At the foot of a spraying cart's upright nozzle pipe, a fitting must let the pipe be emptied and cleaned with a rod after work. The pipe is 316 stainless, 25 mm outside and 21 mm inside, and ends square. A standard G3/8 screw plug with a 12 mm long thread and a 22 mm sealing collar closes the fitting from below. Crop chemicals stand in it at up to 80 bar. The yearly need is 60.

To pass a cleaning rod, the fitting must be open right through, so the G3/8 thread runs its whole 20 mm. A ledge of 2 to 3 mm remains round its upper end and has to be rinsed.

The lower 12 mm has the pipe's own 25 mm diameter. That gives the plug's 22 mm collar a flat face and takes the full length of its thread. The upper 8 mm is turned to 20.8 mm and slips into the pipe with 0.1 mm a side, which centres the piece for a weld round the joint. Outside the thread, the wall there is still 2 mm.

Pressure pushes the fitting off with 8 × 346 = 2,770 N. Spread over the pipe's end, 145 mm², that is 19 MPa in the weld.

It is turned from 316 bar, the pipe's own grade, so weld and parts resist the chemicals alike.

The model, in FreeCAD:

```python
"""Drain boss. At the mast's foot, to drain it and rod it out."""

import FreeCAD as App
import Part
from FreeCAD import Vector

Z = Vector(0, 0, 1)
O = Vector(0, 0, 0)
G38 = (16.662, 1.337)
PLUG_D = 20.8
MAST_D = 25
MAST_PLUG_L = 8
DRAIN_L = 12


def turned(points):
    """Revolves an outline of (radius, z) about z."""
    corners = [Vector(r, 0, z) for r, z in points]
    section = Part.Face(Part.makePolygon(corners + corners[:1]))
    return section.revolve(O, Z, 360)


def stepped(*steps, edge=0.5):
    """The outline (radius, z) of a round piece from z = 0: steps of (diameter, length), both ends chamfered."""
    points, z = [], 0
    for d, length in steps:
        points += [(d / 2, z), (d / 2, z + length)]
        z += length
    first, last = points[0][0], points[-1][0]
    return [(first - edge, 0), (first, edge), *points[1:-1], (last, z - edge), (last - edge, z)]


def round_piece(outline):
    return turned([(0, outline[0][1]), *outline, (0, outline[-1][1])])


DRAIN_BOSS = stepped((MAST_D, DRAIN_L), (PLUG_D, MAST_PLUG_L))

part = round_piece(DRAIN_BOSS)
part = part.cut(Part.makeCylinder(G38[0] / 2, DRAIN_L + MAST_PLUG_L, O, Z))

result = part
Part.show(result)
```
